- Insulates a 120 V driver board from the earthed aluminium shell of a spotlight, and holds it still. V-0.
- Datum: lamp axis, z = 0 at the cup's rear end, z toward the front.
- Board: 1.6 mm thick, with faces at x = −6.6 and −5.0. It runs from z = 1.3 to 41.8 and is 32.8 mm wide at the rear, 34.2 mm at the front.
- Shell: four ribs at 60, 120, 240 and 300° leave a 20.3 mm radius at the front and carry the cup at z = 0. Two bosses, 5.4 mm wide with round noses, come in to x = ±16.7. All close in by 1° toward the rear.
- A metal disc, earthed too, closes the front at z = 42.3 and should hold the cup without rattle. On its back, an earth screw and its solder tag reach into the cup as far as z = 36.8, between x = 7.5 and 13.5 and between y = −10 and 2.8.
- Mains leads enter from behind in a 4.5 mm sleeve.
- 100,000 a year.

A deep, thin, insulating box at this volume is a moulding: polycarbonate V-0, with 1° of draft that follows the shell's.

Outside it is 40 mm in diameter with flats 33 mm apart, so it passes the bosses by 0.2 mm. Small keys on the flats sit astride the bosses' round noses and stop it from turning. The walls are 1.3 mm.

Two pairs of inner ribs form grooves 1.8 mm wide at the floor, 0.2 mm more than the board, and 2.4 mm at their front end. They run for 36 mm of its length and touch only its edges, which a bead of silicone in each groove holds still. The grooves sit off centre, which leaves about 20 mm on one side for tall components, but only 9.5 mm beside the earth screw and its tag, which are 12.5 mm from the board. The cup doesn't cover these or the disc, which is 0.5 mm from the board's end, so live copper and components must stay at least 3 mm away from them.

Four cone-shaped pips on the rim stand 0.6 mm high, where the disc leaves 0.3 mm. They crush to half their height as it is screwed down, and give long before the walls do. The height of a 42 mm moulding alone varies by about 0.1 mm either way, so pips that stood only 0.04 mm into the disc would let many cups rattle. With 0.3 mm to crush, a cup that is 0.1 mm short is still held, and 0.2 mm is left for the shell's own variation.

A 6 mm hole in the floor passes the sleeve.

The part in CadQuery (millimetres):

```python
"""Driver cup."""

import math
import cadquery as cq

DRAFT, SLIGHT = 1, 0.5  # degrees
PLAY = 0.2  # in the board's grooves and beside the bosses
CRUSH = 0.3  # by which the pips stand into the metal disc; the cup's height varies by 0.1 either way


def polar(radius, angle):
    return radius * math.cos(math.radians(angle)), radius * math.sin(math.radians(angle))


BOSS_D = 5.4
RIB_ANGLES = (60, 120, 240, 300)
CUP_R, CUP_FLATS, CUP_H, CUP_WALL, CUP_HOLE = 20, 33, 42, 1.3, 6
PIP_R, PIP_TIP_R, PIP_H = 0.5, 0.2, 0.3  # pips on the rim give as the metal disc seats
BOARD_W = 32.8
BOARD_T = 1.6
BOARD_X = -6.6


def cup_plan(inset):
    return (
        cq.Sketch()
        .circle(CUP_R - inset)
        .rect(CUP_FLATS - 2 * inset, 3 * CUP_R, mode="i")
        .vertices()
        .fillet(4 - inset)
        .reset()
    )


rim = cq.Workplane("XY", origin=(0, 0, CUP_H))

# ribs that form the board's grooves
ribs = (
    cq.Workplane("XY", origin=(BOARD_X + BOARD_T / 2, 0, CUP_WALL))
    .rarray(BOARD_T + PLAY + 1.7, BOARD_W + 3, 2, 2)
    .rect(1.7, 6)
    .extrude(CUP_H - 6, taper=SLIGHT)
)
room = rim.placeSketch(cup_plan(CUP_WALL)).extrude(CUP_WALL - CUP_H, taper=DRAFT, combine=False).cut(ribs)

# keys astride the shell's bosses
keys = (
    cq.Workplane("XY", origin=(0, 0, CUP_H))
    .rarray(CUP_FLATS, BOSS_D + PLAY, 2, 2)
    .rect(2, 1.2)
    .extrude(-CUP_H / 4, taper=DRAFT)
)
pip = cq.Solid.makeCone(PIP_R, PIP_TIP_R, PIP_H + CRUSH)
pips = (
    cq.Workplane("XY", origin=(0, 0, CUP_H))
    .pushPoints([polar(CUP_R - CUP_WALL / 2, angle) for angle in RIB_ANGLES])
    .eachpoint(lambda loc: pip.moved(loc), useLocalCoordinates=True)
)
cup = (
    cq.Workplane("XY", origin=(0, 0, CUP_H))
    .placeSketch(cup_plan(0))
    .extrude(-CUP_H, taper=DRAFT)
    .union(keys)
    .cut(room)
    .union(pips)
    .cut(cq.Workplane("XY").circle(CUP_HOLE / 2).extrude(CUP_H))
)

result = cup
```
